The curved lid of a bench spectrophotometer weighs 0.12 kg, slopes by 10° when shut and slides 148 mm; a friction strip on its top must hold it wherever it is left, yet let the user move it with 6 N or less. In mm from the case's middle, the strip rubs along three fixed ribs at x -165, -98 and -31, about 1.1 wide at their edges, which leave a gap of 0.8 above the lid's top of radius 1,230. On the shut lid there is room for it from x -188 to -5 and from y 13 to 44, and 3,000 are needed a year.

Little friction is needed: the lid pulls downhill with 0.12 x 9.81 x sin 10° = 0.2 N. What matters more is that the force stays even although gap and mouldings vary. Felt does this because it is soft. At 1.2 mm thick it is squeezed by a third in the 0.8 mm gap, so a small change of the gap does not free the lid or jam it.

The strip is 180 mm long, so all three ribs press on it and the outer ones stay more than 20 mm from its ends. It is 18 mm wide along the slide. Over that width the lid's curve departs from a flat by only 18² / (8 x 1,230) = 0.03 mm, so a flat strip follows it without forming.

A steel-rule die cuts it from sheet, with corners of 1 mm radius. I estimate 2.5 N to move the lid; this and the holding are still to be tested.

The part in CadQuery (millimetres):

```python
"""Lid felt. Its origin is the middle of its underside, which is glued to the lid at x -97, y 24 from the case's middle when shut."""

import cadquery as cq

result = (
    cq.Workplane("XY")
    .box(180, 18, 1.2, centered=(True, True, False))
    .edges("|Z")
    .fillet(1)
)
```
